We need the iron body of a two-pole, 60 Hz induction motor's rotor, 3,000 a year, running at 3,400 rpm and passing up to 3.1 N m to its shaft. It turns inside a stator core 56 mm long, with a 63 mm bore and 24 slots, that is stamped from 0.5 mm electrical steel; the shaft's seat is 24.04 mm in diameter and 57 mm long, ending at a 26 mm collar. An A380 cage is cast through it afterwards: it needs at least 700 mm² of bar section in all, joined at both ends by rings of 29 mm inside and 61.4 mm outside diameter.

Alternating flux calls for thin sheet, and the 63 mm discs punched out of the stator are free material of the right size. So the core is a 56 mm stack of the same 0.5 mm laminations, interlocked.

Its finished diameter is 62.4 mm, for a 0.3 mm air gap. Eighteen closed slots of 41 mm² give 730 mm² of bar. They are pear-shaped, so the teeth between them stay about 4.7 mm wide from root to tip. A 0.8 mm bridge outside each slot keeps the molten aluminium in.

The slots twist by 15°, one stator slot pitch, which evens out the torque. The 24 mm bore is a press fit on the shaft, with 0.04 mm nominal interference. Bore and outside are ground after the cage is cast, so casting can't spoil the fit or the gap.

The part in build123d (millimetres):

```python
"""Rotor core."""

import math
from build123d import *

STATOR_BORE = 63
CORE_L = 56
AIR_GAP = 0.3
BARS, BAR_SECTION, SKEW, ROTOR_BORE = 18, (20, 1.1, 27.9, 2.5), 15, 24  # the bars taper between parallel-sided teeth


def pear(inner, small, outer, large):
    """Two rounds on the x axis and the tangents between them."""
    flank = math.degrees(math.acos((small - large) / (outer - inner)))
    with BuildSketch() as shape:
        with BuildLine():
            root = CenterArc((inner, 0), small, flank, 360 - 2 * flank)
            tip = CenterArc((outer, 0), large, -flank, 2 * flank)
            Line(root @ 1, tip @ 0)
            Line(tip @ 1, root @ 0)
        make_face()
    return shape.sketch


def rotor_bar():
    section = Pos(Z=-CORE_L / 2) * pear(*BAR_SECTION)
    return Solid.extrude_linear_with_rotation(section.face(), (0, 0, -CORE_L / 2), (0, 0, CORE_L), SKEW)


stock = 0

bar = rotor_bar()
with BuildPart() as core:
    Cylinder(STATOR_BORE / 2 - AIR_GAP + stock, CORE_L)
    Hole(ROTOR_BORE / 2 - stock)
    with PolarLocations(0, BARS):
        add(bar, mode=Mode.SUBTRACT)

result = core.part
```
